- Root fitting of a plug-in tail panel. The same piece should serve left and right.
- Datum: mating face at y = 0, y outward into the panel; x forward along the root; z = 0 on the section's middle plane.
- Panel: symmetric section, nose at x = 168, about 24 mm thick. Its foam starts at y = 12. The control surface starts behind about x = −5.
- Carbon pins, glued in: 6 mm at x = 124 and 4 mm at x = 18. They carry up to 2.2 N m of bending.
- Connector: centre x = 52, screws 25 mm apart, opening 20.5 × 11.4 mm, seated 4.1 mm behind the face.
- Catch: two arms, 10 mm wide, at x = 88, with outer faces at z = ±10.3. They hook over an edge at y = 12. Their finger grips rise to z = ±11.7, slope to ±10 at their ends, reach y = 22.2 and must be protected from knocks.
- Sunlight, daily rigging.
- Quantity: 4,000 a year.

One mould can serve both tails if the piece is the same above and below its middle plane, since the right one is then the left one turned over. Every feature is therefore centred on z = 0 or paired.

ASA stands the sun, and injection moulding forms a cup with 1.5 mm walls. It follows the section from the nose to x = −3, short of the control surface.

The pins sit in bosses 11.5 mm long, each backed by a web, so that bending does not rest on the thin face alone. The holes are 0.1 mm over size for glue at the face, and draft opens them to 0.34 mm over size at the bosses' ends.

A well from x = 34 to 96 sets the connector back 4.1 mm. The same well has a 10.6 × 20.9 mm window for the catch, whose arms hook over the rim at y = 12.

Round cheeks, 30 mm long with their gap and 8.9 mm high, stand beside the grips on both faces. The 11 mm gap between them widens outward. Their outer faces, at about z = ±12.3, lie 0.6 mm beyond the grips. They end at y = 20.9, 1.3 mm short of the grips' ends, which have sloped about 2 mm below the cheeks' outer faces there.

The part in CadQuery (millimetres):

```python
"""Tail rib."""

import math
import cadquery as cq

WALL = 1.5  # moulded root fittings
FIT = 0.1  # glue line and sliding play
DRAFT, LEAST_DRAFT = 1, 0.6
PILOT = 1.7
SCREW_BOSS = 5
SLEEVE_STOP = 2
WEB_T = 1.4
WELL_DEPTH, SCREW_BOSS_H = 4.1, 7  # two wells leave 6.6 between the flanges of a mated D-sub pair
CATCH_W = 10
TAIL_DSUB = (30.8, 25, 16.3)
DSUB_CUTOUT = (4.2, 11.4)
TAIL_RIB_Y, TAIL_RIB_END = 12, -3
TAIL_PINS = [(124, 6, 110), (18, 4, 85)]
TAIL_WELL, TAIL_PLUG_X, TAIL_CATCH_X, TAIL_CATCH_Z = (34, 96), 52, 88, 10.3
TAIL_GUARD = (30, 10)  # the arc of the round cheeks on the tail rib that guard the catch buttons: long, high before the gap cuts away its top
PIN_BOSS_H, WEB_DEPTH = 11.5, 10


def upright(y):
    """A workplane at y that faces outboard, with its x along the chord."""
    return cq.Workplane(cq.Plane(origin=(0, y, 0), xDir=(1, 0, 0), normal=(0, 1, 0)))


def foil(y, lead, trail, nose, upper, lower, end):
    """A wing section at y. upper, lower: heights at the crest and at the trailing edge; end cuts it short."""
    def point(f, crest, tail):
        u = (f - 0.3) / 0.7
        z = nose + (crest - nose) * math.sqrt(1 - (1 - f / 0.3) ** 2) if u < 0 else tail + (crest - tail) * (1 - 1.55 * u * u + 0.55 * u ** 3)
        return cq.Vector(lead + (trail - lead) * f, y, z)

    last = (lead - end) / (lead - trail)
    shares = [last * (1 - math.cos(k * math.pi / 22)) for k in range(12)]
    points = [*(point(f, *upper) for f in shares[::-1]), *(point(f, *lower) for f in shares[1:])]
    return cq.Wire.assembleEdges([
        cq.Edge.makeSpline(points, parameters=list(range(len(points)))),
        cq.Edge.makeLine(points[-1], points[0]),
    ])


def tail_fitting_outline(y, inset=0):
    out = y * math.tan(math.radians(DRAFT)) - inset
    crest, tail = 12.2 + out, 2 + out
    return foil(y, 168.3 + 2 * out, -59, 0, (crest, tail), (-crest, -tail), TAIL_RIB_END - out)


def loft(*outlines):
    return cq.Workplane(obj=cq.Solid.makeLoft(list(outlines), True))


def cored(x, y, d, depth):
    """A moulded hole along y, which widens from d with its draft."""
    return cq.Workplane(obj=cq.Solid.makeCone(
        d / 2, d / 2 + depth * math.tan(math.radians(LEAST_DRAFT)), depth, cq.Vector(x, y, 0), cq.Vector(0, 1, 0)))


def past_tail_rim():
    """All that lies outboard of the tail rib's rim and its guards."""
    half = CATCH_W / 2 + 0.5
    long, high = TAIL_GUARD
    radius = (long ** 2 / 4 + high ** 2) / (2 * high)
    guard = (
        cq.Workplane("XY", origin=(TAIL_CATCH_X, TAIL_RIB_Y + high - radius, -60))
        .circle(radius)
        .extrude(120)
    )
    gap = (
        cq.Workplane("XY", origin=(TAIL_CATCH_X, 0, -50))
        .polyline([(half, TAIL_RIB_Y), (half + 1, 32), (-half - 1, 32), (-half, TAIL_RIB_Y)])
        .close()
        .extrude(100)
    )
    return (
        cq.Workplane("XY", origin=(-60, TAIL_RIB_Y, -50))
        .box(290, 80 - TAIL_RIB_Y, 100, centered=False)
        .cut(guard)
        .union(gap)
    )


x0, x1 = TAIL_WELL
rim_y = TAIL_RIB_Y + TAIL_GUARD[1]
screws = [TAIL_PLUG_X + k * TAIL_DSUB[1] / 2 for k in (-1, 1)]

# back of the well
room = loft(tail_fitting_outline(WALL, WALL), tail_fitting_outline(rim_y + 1, WALL)).cut(
    upright(0).center((x0 + x1) / 2, 0).rect(x1 - x0 + 2 * WALL, 80).extrude(WELL_DEPTH + WALL, taper=DRAFT)
)

# bosses
for x, d, length in [
    *((x, d + 2 * WALL + 0.4, PIN_BOSS_H) for x, d, _ in TAIL_PINS),
    *((x, SCREW_BOSS, WELL_DEPTH + SCREW_BOSS_H) for x in screws),
]:
    room = room.cut(upright(0).center(x, 0).circle(d / 2).extrude(length, taper=LEAST_DRAFT))

for x, *_ in TAIL_PINS:
    room = room.cut(upright(0).center(x, 0).rect(WEB_T, 80).extrude(WEB_DEPTH, taper=LEAST_DRAFT))

# takes the connector's flange; the catch's arms pass through it
well = loft(
    tail_fitting_outline(0, WALL),
    tail_fitting_outline(0, WALL + 0.15).moved(cq.Location(cq.Vector(0, WELL_DEPTH, 0))),
).intersect(
    upright(0).center((x0 + x1) / 2, 0).rect(x1 - x0, 80).extrude(WELL_DEPTH, taper=DRAFT)
)

part = loft(tail_fitting_outline(0), tail_fitting_outline(rim_y)).cut(room).cut(well)

plug = cq.Sketch().rect(TAIL_DSUB[2] + DSUB_CUTOUT[0], DSUB_CUTOUT[1]).vertices().fillet(2)
part = part.cut(
    upright(WELL_DEPTH).center(TAIL_PLUG_X, 0).placeSketch(plug).extrude(SCREW_BOSS_H + 1, taper=-LEAST_DRAFT)
)
part = part.cut(
    upright(WELL_DEPTH).center(TAIL_CATCH_X, 0).rect(CATCH_W + 0.6, 2 * (TAIL_CATCH_Z + 0.15)).extrude(WALL)
)

for x in screws:
    part = part.cut(cored(x, WELL_DEPTH, PILOT - FIT, SCREW_BOSS_H))

for x, d, _ in TAIL_PINS:
    part = part.cut(cored(x, 0, d + FIT, PIN_BOSS_H))
    # lead-in for the joiner or pin
    part = (
        part.copyWorkplane(cq.Workplane("XZ"))
        .pushPoints([(x, 0)])
        .cskHole(d + FIT, d + 1, 90, depth=SLEEVE_STOP)
    )

result = part.cut(past_tail_rim())
```
